Please design the inboard shell of a toy car's gearbox. Datum: output shaft axis; z 0 is the steel cheek it sits on, x points to the motor.

- Cheek, 2 thick: M3 screws at x 20.5, y ±8.75, clamping 0.3 kN each; a 2.7 mm hole at x −4.5.
- Outer shell: outline x −12 to 24, 22.5 high. The seam lies at z 1.5 and climbs to z 10 between x 14.5 and 16.5. Its walls are drilled for 1.9 mm screws at y ±3.3, z 3.9 in front, and x 0, z 6.2 above and below.
- Shaft tail, 3 mm, z 3 to 8.8, pushed sideways by 24 N; a gear turns above z 8.7.
- Fixed 2 mm pin at x 12, from z 1; its gear starts at z 3.7.
- Motor: 20.1 round, flats 15.1 apart, axis z 10, front at x 24, nose 6.15.
- A strap window, 2.6 × 3.9, pulls rearward at x 28.3, 9 mm from the motor's axis.

20,000 a year.

Most of this shell is a plate 1.5 mm thick, because the seam is low there: gears can be stacked on it in the open. At the motor end it rises to the motor's axis and forms half of a neck, whose flats keep the motor from turning. It is moulded in ABS, with drafted walls.

A boss up to z 8.6 carries the shaft's tail in a 3.1 mm bore that narrows downward. Over 5.6 mm of length, 24 N gives 24 / (3 × 5.6) = 1.4 MPa. A shorter boss holds the pin 2.7 mm deep and supports its gear at z 3.7.

Four lugs reach up inside the outer shell, with 1.5 mm pilots for the side screws. Bosses round the M3 holes take the clamp.

A tapered peg, 1.9 mm long, enters the cheek 25 mm from the screws and sets the gearbox's angle. A ramped lug on the neck hooks the strap.

The model, in CadQuery:

```python
"""Gear lid."""

import math
import cadquery as cq

DRAFT = 0.6
SLOPE = math.tan(math.radians(DRAFT))
SIDES = (1, -1)
CASE_FRONT, CASE_REAR, CASE_H, CASE_W, CASE_WALL, CASE_R = -12, 24, 22.5, 20, 1.5, 4
SEAM_RAMP = (14.5, 16.5)
NECK_END, NECK_W, LUG_X, LUG = 32, 18, 29.5, (2.4, 3.6, 1.8)
MOUNT_X, MOUNT_PITCH, MOUNT_HOLE = 20.5, 17.5, 3.4  # TT gear motor pattern
MOUNT_BOSS = 7.6  # across each M3 boss where it sits on the cheek
MOUNT_BOSS_FOOT = MOUNT_BOSS + CASE_W * SLOPE
MOUNTS = [(MOUNT_X, s * MOUNT_PITCH / 2) for s in SIDES]
PEG_X, PEG_D = -4.5, 2.5
FRONT_SCREW_Y, FRONT_SCREW_Z, TOP_SCREW_Z, SPOT_FACE = 3.3, 3.9, 6.2, 0.5
CASE_PILOT = 1.5
CASE_PILOT_L, CASE_LUG = 7, (5.2, 4.2)
MODULE = 0.5
SMALL_TEETH = 16
LARGE_TEETH = 32
PIN_X = MODULE * (SMALL_TEETH + LARGE_TEETH) / 2
PIN_L = 20
PIN_Z = 1
PIN_SOCKET = 2.02
CROWN_FOOT = 3.7
SECOND_Z = 8.7
END_PLAY = 0.1
TAIL_D = 3
RUN_PLAY = 0.1
MOTOR_D = 20.1
MOTOR_AF = 15.1
MOTOR_NOSE = (6.15, 1.7)
BED_PLAY, NOSE_PLAY = 0.2, 0.06
MOTOR_Z = CASE_W / 2
CRADLE_T = 2


def cored_hole(d, length):
    """A drafted hole that stands on z = 0, where it is d across, and narrows upward; downward if length is negative."""
    return cq.Solid.makeCone(
        d / 2, d / 2 - abs(length) * SLOPE, abs(length), cq.Vector(0, 0, 0), cq.Vector(0, 0, length)
    )


def double_flat(d, flats):
    return cq.Sketch().circle(d / 2).rect(d + 1, flats, mode="i")


def case_plan(inset=0.0):
    plan = (
        cq.Sketch()
        .push([((CASE_FRONT + CASE_REAR) / 2, 0)])
        .rect(CASE_REAR - CASE_FRONT - 2 * inset, CASE_H - 2 * inset)
        .reset()
        .vertices("<X")
        .fillet(CASE_R - inset)
        .reset()
    )
    if not inset:
        plan = plan.vertices(">X").fillet(1.5).reset()
    return plan


def gear_room(z0, z1):
    """The room of the gears, drafted from z0 to z1, less the bosses of the two long screws."""
    depth = abs(z1 - z0)
    room = cq.Workplane("XY", origin=(0, 0, z0)).placeSketch(case_plan(CASE_WALL)).extrude(z1 - z0, taper=DRAFT)
    for x, y in MOUNTS:
        room = room.cut(
            cq.Solid.makeCone(2.55 + depth * SLOPE, 2.55, depth, cq.Vector(x, y, z1), cq.Vector(0, 0, z0 - z1))
        )
    return room


def under_seam(reach=60):
    """All that lies on the lid's side of the seam, which steps up to the motor's axis."""
    return (
        cq.Workplane("XZ")
        .polyline([
            (-reach, -reach),
            (reach, -reach),
            (reach, MOTOR_Z),
            (SEAM_RAMP[1], MOTOR_Z),
            (SEAM_RAMP[0], CASE_WALL),
            (-reach, CASE_WALL),
        ])
        .close()
        .extrude(reach, both=True)
    )


def motor_bed():
    """The room of the motor in the neck; its end wall leans away from the seam."""
    start, reach = CASE_REAR - 0.09, CASE_W / 2
    drafted = (
        cq.Workplane("XZ")
        .polyline([
            (start, MOTOR_Z),
            (start + reach * SLOPE, MOTOR_Z - reach),
            (NECK_END + 1, MOTOR_Z - reach),
            (NECK_END + 1, MOTOR_Z + reach),
            (start + reach * SLOPE, MOTOR_Z + reach),
        ])
        .close()
        .extrude(CASE_H, both=True)
    )
    nose = (
        cq.Workplane("YZ", origin=(CASE_REAR, 0, MOTOR_Z))
        .circle((MOTOR_NOSE[0] + NOSE_PLAY) / 2)
        .extrude(-2)
    )
    return (
        cq.Workplane("YZ", origin=(CASE_REAR - 0.1, 0, MOTOR_Z))
        .placeSketch(double_flat(MOTOR_D + BED_PLAY, MOTOR_AF + BED_PLAY))
        .extrude(NECK_END - CASE_REAR + 0.1)
        .intersect(drafted)
        .union(nose)
    )


def neck():
    """Half of the neck, with the lug for the strap."""
    half = (
        cq.Workplane("XZ")
        .polyline([
            (CASE_REAR - 1, MOTOR_Z),
            (NECK_END, MOTOR_Z),
            (NECK_END - MOTOR_Z * SLOPE, 0),
            (CASE_REAR - 1, 0),
        ])
        .close()
        .extrude(CASE_H, both=True)
    )
    z = MOTOR_Z - NECK_W / 2
    lug = (
        cq.Workplane("XZ")
        .polyline([
            (LUG_X - LUG[0] / 2, z),
            (LUG_X + LUG[0] / 2, z),
            (LUG_X - LUG[0] / 2 + 0.8, z - LUG[2]),
            (LUG_X - LUG[0] / 2, z - LUG[2]),
        ])
        .close()
        .extrude(LUG[1] / 2, both=True)
    )
    return (
        cq.Workplane("YZ", origin=(CASE_REAR - 1, 0, MOTOR_Z))
        .placeSketch(double_flat(CASE_H - 0.3, NECK_W))
        .extrude(NECK_END - CASE_REAR + 1)
        .intersect(half)
        .union(lug)
    )


def mount_bosses(z):
    """The bosses round the two long screws, from the seam to their seats at z."""
    return (
        cq.Workplane("XY", origin=(0, 0, MOTOR_Z))
        .pushPoints(MOUNTS)
        .circle(MOUNT_BOSS_FOOT / 2)
        .extrude(z - MOTOR_Z, taper=DRAFT)
    )


# where each screw enters, and which way it goes
CASE_SCREWS = [((CASE_FRONT + SPOT_FACE, s * FRONT_SCREW_Y, FRONT_SCREW_Z), (1, 0, 0)) for s in SIDES]
CASE_SCREWS += [((0, s * (CASE_H / 2 - SPOT_FACE), TOP_SCREW_Z), (0, -s, 0)) for s in SIDES]

inner_x, inner_y = CASE_FRONT + CASE_WALL + 0.1, CASE_H / 2 - CASE_WALL - 0.1
lid = (
    cq.Workplane("XY", origin=(0, 0, MOTOR_Z))
    .placeSketch(case_plan())
    .extrude(-MOTOR_Z, taper=DRAFT)
    .faces("<Z")
    .edges()
    .fillet(0.9)
    .intersect(under_seam())
    .union(neck())
    .union(mount_bosses(0))
    .cut(gear_room(MOTOR_Z, CASE_WALL))
    .cut(motor_bed())
)
front_lugs = (  # lugs for the front screws
    cq.Workplane("XY", origin=(0, 0, CASE_WALL))
    .pushPoints([(inner_x + CASE_LUG[0] / 2, s * FRONT_SCREW_Y) for s in SIDES])
    .rect(*CASE_LUG)
    .extrude(FRONT_SCREW_Z + 2.1 - CASE_WALL, taper=DRAFT)
)
top_lugs = (  # lugs for the top and bottom screws
    cq.Workplane("XY", origin=(0, 0, CASE_WALL))
    .pushPoints([(0, s * (inner_y - CASE_LUG[0] / 2)) for s in SIDES])
    .rect(*CASE_LUG[::-1])
    .extrude(TOP_SCREW_Z + 2 - CASE_WALL, taper=DRAFT)
)
lid = (
    lid.union(front_lugs)
    .union(top_lugs)
    .union(cq.Solid.makeCone(2.7, 2.6, SECOND_Z - END_PLAY - CASE_WALL, cq.Vector(0, 0, CASE_WALL)))
    # the tooth force keeps the crown on this boss
    .union(cq.Solid.makeCone(2.2, 2.1, CROWN_FOOT - CASE_WALL, cq.Vector(PIN_X, 0, CASE_WALL)))
    .cut(cq.Solid.makeCylinder(PIN_SOCKET / 2, PIN_L, cq.Vector(PIN_X, 0, PIN_Z)))
    .union(cq.Solid.makeCone(PEG_D / 2 - 0.15, PEG_D / 2, CRADLE_T - 0.1, cq.Vector(PEG_X, 0, 0.1 - CRADLE_T)))
    .cut(cored_hole(TAIL_D + RUN_PLAY, -SECOND_Z).moved(cq.Location((0, 0, SECOND_Z))))
)
for x, y in MOUNTS:
    lid = lid.cut(cored_hole(MOUNT_HOLE, MOTOR_Z).moved(cq.Location((x, y, 0))))
for entry, direction in CASE_SCREWS:
    lid = lid.cut(cq.Solid.makeCylinder(CASE_PILOT / 2, CASE_PILOT_L, cq.Vector(*entry), cq.Vector(*direction)))

result = lid
```
